Hands must be kept out of a chain drive that hangs under a beam. Design the guard for its underside and both ends; the sides are already closed by two plates.

Datum: the drive shaft's axis, x along the beam, z up. The plates are 12.7 thick, with outer faces at 50.8 either side of the chain's middle. Their lower edges run level at z −65 from x −105 to 105, then slope up to x ±325, z 102; these edges may be tapped. Each plate has a slot 46 wide, open at the bottom, through which the shaft is fitted. A bearing housing of 90 diameter covers the slot from outside, down to z −45. The chain sweeps down to z −58. The beam's underside is at z 112.

It must come off from below for service. Indoors, no load but its own weight. Forty a year.

The plates' edges already draw the shape, so the guard is one folded strip that lies on them: a level floor 210 long and two slopes of 37°. It ends 5 below the beam, which closes both ends without touching.

It carries only itself, so 1.52 sheet in S235 is enough, laser-cut and folded. It is 105.6 wide, 2 over each plate. The floor leaves 7 under the chain.

The slots would stay open between z −65 and the bearings at −45. A tab on each side, 60 wide and 18 high, covers the 46 slot up to z −47 and stops 2 short of the housing.

Four M5 screws, 170 up the slopes, go into the middle of the plates' edges. Their holes are 6.6, to allow for the welded plates' spacing. All four are reached from below.

The model, in OpenSCAD:

```openscad
/* Drive guard. Lies on the edges of two drive plates, and shuts the chain's drive below and at both ends; its tabs cover the plates' slots.

Drawn with y up, where the brief has z; here z runs across the beam, from the chain's middle. The origin is on the drive shaft's axis. */

$fn = 96;

SKIN = 1.52;
SLAB = 12.7;
BEND_R = 3;
COVER_HOLE = 6.6;
BEAM_W = 76.2;
BEAM_H = 114.3;
BEAM_TOP = 466;
DRIVE_GAP = 450;
BEAM_Z = BEAM_TOP - BEAM_H;
DRIVE_Z = 240;
DRIVE_LAP = 100;
DRIVE_FOOT = [105, -65];
PAN_W = BEAM_W + 2 * SLAB + 4;
PAN_GAP = 5;
PAN_TAB = [60, 18];
PAN_SCREW = 170;
SIDES = [-1, 1];
BEND_STEPS = 24;
eps = 0.01;

function unit(v) = v / norm(v);

// The normal on the left of the way from p to q.
function left(p, q) = let (w = unit(q - p)) [-w.y, w.x];

// An arc about the bend at p, between the normals a and b, at a distance from the inner face.
function bend(p, a, b, distance) =
    let (
        centre = p - (a + b) * BEND_R / (1 + a * b),
        start = atan2(a.y, a.x),
        turn = atan2(b.y, b.x) - start
    )
    [for (i = [0:BEND_STEPS])
        let (angle = start + turn * i / BEND_STEPS)
        centre + (BEND_R + distance) * [cos(angle), sin(angle)]];

function face(points, distance) =
    let (n = len(points))
    [
        points[0] + distance * left(points[0], points[1]),
        for (i = [1:n - 2])
            each bend(points[i], left(points[i - 1], points[i]), left(points[i], points[i + 1]), distance),
        points[n - 1] + distance * left(points[n - 2], points[n - 1])
    ];

// The section of a bent sheet. The points run clockwise along the inner face, with the metal on their left.
module bent(points, t) {
    inner = face(points, 0);
    outer = face(points, t);
    polygon(concat(inner, [for (i = [len(outer) - 1:-1:0]) outer[i]]));
}

DRIVE_KNEE = [DRIVE_GAP / 2 + DRIVE_LAP, BEAM_Z - DRIVE_Z - 10];
DRIVE_SLOPE = unit(DRIVE_KNEE - DRIVE_FOOT);
PAN_SEAT = DRIVE_FOOT + DRIVE_SLOPE * PAN_SCREW;  // on a drive plate's edge

foot = DRIVE_FOOT.y;
end = DRIVE_FOOT + DRIVE_SLOPE * (BEAM_Z - DRIVE_Z - PAN_GAP - foot) / DRIVE_SLOPE.y;
tab = PAN_W / 2 + BEND_R + 2;

module pan() {
    linear_extrude(PAN_W, center = true)
        bent([end, DRIVE_FOOT, [-DRIVE_FOOT.x, foot], [-end.x, end.y]], SKIN);
}

module tabs() {
    for (side = SIDES)
        rotate([0, -90 * side, 0])
            linear_extrude(PAN_TAB[0], center = true)
                bent([[tab, foot + PAN_TAB[1]], [tab, foot], [PAN_W / 2 - eps, foot]], SKIN);
}

module screw_holes() {
    for (k = SIDES, side = SIDES)
        translate([k * PAN_SEAT.x, PAN_SEAT.y, side * (BEAM_W + SLAB) / 2])
            rotate([0, 90, atan2(-DRIVE_SLOPE.x, k * DRIVE_SLOPE.y)])
                translate([0, 0, -eps])
                    cylinder(d = COVER_HOLE, h = SKIN + 2 * eps);
}

difference() {
    union() {
        pan();
        tabs();
    }
    screw_holes();
}
```
